When a drone lands in its base, two of these connect its battery to live plates in the floor. 300 a year.

Each sits in a bay under a skid, 24 mm wide, reaching 86 mm fore and aft of its middle. From that middle, y forward:

- The seat is flat, 5.3 mm above the floor plate, with M3 threads at y −22 and 13. Support ends at y 18.
- An M4 ring terminal for a 12 AWG lead bolts on at y −10.
- The touching point should lie near y 63, to meet the floor plate.

It must carry 25 A and press with at least 8 N, but with no more than 15 N, so that the skid's feet stay firmly down. Plates may be scraped sideways by up to 75 mm as the base centres the aircraft. Expect rain, dust, −10 to 45 °C and several landings a day.

One strip can be spring, conductor and contact. Phosphor bronze in spring temper does all three. It is laser cut and bent twice, then gilded over nickel so the touching face stays clean outdoors.

The strip is 22 mm wide, 1 mm inside the bay on each side, and 0.8 mm thick. Beside the front screw hole 14.8 mm² remains, so 25 A is 1.7 A/mm².

From the end of its support the leaf is about 45 mm long and has a stiffness of 3.4 N/mm. Pressed down on the plate it slopes by 6°. Free, it hangs 4° lower, about 3 mm, so landing gives about 10 N. That bends it to about 200 MPa, which spring-hard bronze bears repeatedly. The model shows the leaf free, as it is made. Bent by only 6° beside the support, it would just touch the plate, with no force, so that bend is 10°. One degree changes the force by about 2.6 N, so the bend is held to half a degree, for about 9 to 12 N.

The last 9 mm turn up, with a 4 mm inside radius, so a leaf dragged forwards slides over a plate's edge instead of catching. Dragged sideways, it leads with a cut edge, which would score the plates if it were left square, so both long edges are rounded underneath to 0.3 mm before gilding. Two 3.4 mm holes and one of 4.5 mm match the seat and terminal.

The model, in build123d:

```python
"""Charging contact."""

import cmath
import math
from functools import cache
from build123d import *

M3_CLEAR = 3.4
M4_CLEAR = 4.5
CONTACT_W = 22
CONTACT_T = 0.8
CONTACT_R = 4
CONTACT_EDGE = 0.3  # rounds the long edges underneath, which lead when the leaf is dragged sideways
CONTACT_ROOT, CONTACT_ARM, CONTACT_TIP = (-28, 20), (44, 10), (9, 30)  # from and to; length and angle, of the free leaf
CONTACT_SCREWS = (-22, 13)
TERMINAL_Y = -10


def contact_line():
    """The corners of the leaf's middle line, free, as it is bent: y, and z from the top of its root."""
    (arm, droop), (tip, rise) = CONTACT_ARM, CONTACT_TIP
    knee = complex(CONTACT_ROOT[1], -CONTACT_T / 2)
    heel = knee + cmath.rect(arm, -math.radians(droop))
    return [(p.real, p.imag) for p in (complex(CONTACT_ROOT[0], knee.imag), knee, heel, heel + cmath.rect(tip, math.radians(rise - droop)))]


@cache
def make_charging_contact():
    with BuildPart() as part:
        with BuildSketch(Plane.YZ):
            with BuildLine():
                FilletPolyline(*contact_line(), radius=CONTACT_R + CONTACT_T / 2)
            trace(line_width=CONTACT_T)
        extrude(amount=CONTACT_W / 2, both=True)
        fillet(part.edges().group_by(Axis.Z)[0], CONTACT_EDGE)  # from the lowest bend it runs on along both long edges
        with Locations(*[(0, y) for y in CONTACT_SCREWS]):
            Hole(M3_CLEAR / 2)
        with Locations((0, TERMINAL_Y)):
            Hole(M4_CLEAR / 2)
    return part.part


result = make_charging_contact()
```
